The hollow motor shaft of a robot's wrist joint. Places are in mm from its front end:

- 0 to 8: the reducer's wave generator, bore 19.5
- 9.5 to 13.5: oil seal for a 20 mm shaft
- 16.5 to 23.5: front ball bearing, bore 20
- 30.5 to 56.5: magnet rotor, bore 23
- 65 to 72: rear ball bearing, bore 20, which fixes the shaft both ways
- 72 to 78: brake disc, bore 19.5
- 78.5 to 82.5: encoder hub, bore 19

The front bearing is already in its housing when the shaft comes in from the rear; the seal follows from the front. A cable tube of Ø14.98 stands inside and must not touch. Speed is up to 3000 rpm, and peak torque 1.5 Nm. Everything on the shaft must keep its place without keys. We need 300 a year.

Seven parts must sit on one true axis, so the shaft is turned from 42CrMo4 and ground, 82.5 mm long with a 16.5 mm bore. That leaves 0.76 mm round the cable tube.

The diameters fall from the middle toward both ends, so each part slides over smaller seats to its own. A Ø26 collar stops the magnet rotor, and shoulders stop both bearings. Wave generator, magnet rotor, brake disc and encoder hub have 0.03 mm of press fit, which needs no keyways in a thin wall. The wall is 1.5 mm under the wave generator, where 1.5 Nm gives about 2 MPa of shear.

The seal's lip runs at 3.1 m/s, so its track is induction hardened to 55 HRC, 0.5 mm deep, and plunge ground. The track is Ø19.9, under the bearing's seat of 20.01, so the bearing passes it without scratching it. A 15° ramp leads the lip up from the front.

The part in OpenSCAD (millimetres):

```openscad
// Rotor shaft 20. Its front end lies at z = 17, and the brief's places run from there toward -z.

$fn = 96;

BEARING_FIT = 0.01;
WINDING_GAP = 2;  // the air all round the motor's potted end windings; IEC 61800-5-1 asks 1.5 on 230 V mains
WASHER_H = 2;
NOSE_L = 2.5;
SEAL_RAMP = 15;
TRACK_RELIEF = 0.1;

// The sizes of one joint cartridge. z is 0 on the link's seat and rises toward the output.
flange = 5;
stack = 26;
winding = 5;
front_nest = 0;
nest = 0;
shaft = 20;
shoulder = 23;
bore = 16.5;
ball_w = 7;
seal_w = 4;
brake_l = 12;
cam_w = 8;
press = 0.03;

nose = flange + NOSE_L;
washer = nose - seal_w - 1 - WASHER_H;
front_bearing = washer - ball_w;
stator_top = front_bearing + front_nest - WINDING_GAP - winding;  // the end windings nest round the bearings
stator_end = stator_top - stack;
rotor_stop = min(stator_top, front_bearing - 3);
shield_face = stator_end - winding - WINDING_GAP;
rear_bearing = shield_face + nest - 1.5 - ball_w;
shield = rear_bearing - 1;
brake_hub = shield - 5;
brake_end = shield - brake_l;
shaft_end = brake_end + 2.5;
cam = nose + 1.5;
cam_top = cam + cam_w;

// The length of a lead-in that spreads a seal's lip.
function ramp(rise) = round(10 * rise / tan(SEAL_RAMP)) / 10;

// From the front: wave generator, seal track, bearing, collar, magnet rotor, bearing, brake hub, encoder hub.
// The track is thinner than the bearing's seat, so that the bearing passes it untouched.
module rotor_shaft_profile() {
    c = 0.3;
    more = press / 2;
    ball = (shaft + BEARING_FIT) / 2;
    hub = shaft / 2 - 0.25 + more;
    last = shaft / 2 - 0.5 + more;
    seat = shoulder / 2 + more;
    collar = shoulder / 2 + 1.5;
    shoulder_z = rear_bearing + ball_w;
    step = rear_bearing + 0.5;
    track = (shaft - TRACK_RELIEF) / 2;

    polygon([
        [bore / 2, cam_top - c], [bore / 2 + c, cam_top],
        [hub - c, cam_top], [hub, cam_top - c],
        [hub, cam], [track, cam - ramp(track - hub)],
        [track, washer + ramp(ball - track)], [ball, washer],
        [ball, front_bearing], [seat, front_bearing], [seat, front_bearing - 1],
        [collar, front_bearing - 1], [collar, rotor_stop], [seat, rotor_stop],
        [seat, shoulder_z + c], [seat - c, shoulder_z],
        [ball, shoulder_z], [ball, step],
        [hub, step], [hub, brake_hub], [last, brake_hub],
        [last, shaft_end + c], [last - c, shaft_end],
        [bore / 2 + c, shaft_end], [bore / 2, shaft_end + c]
    ]);
}

rotate_extrude() rotor_shaft_profile();
```
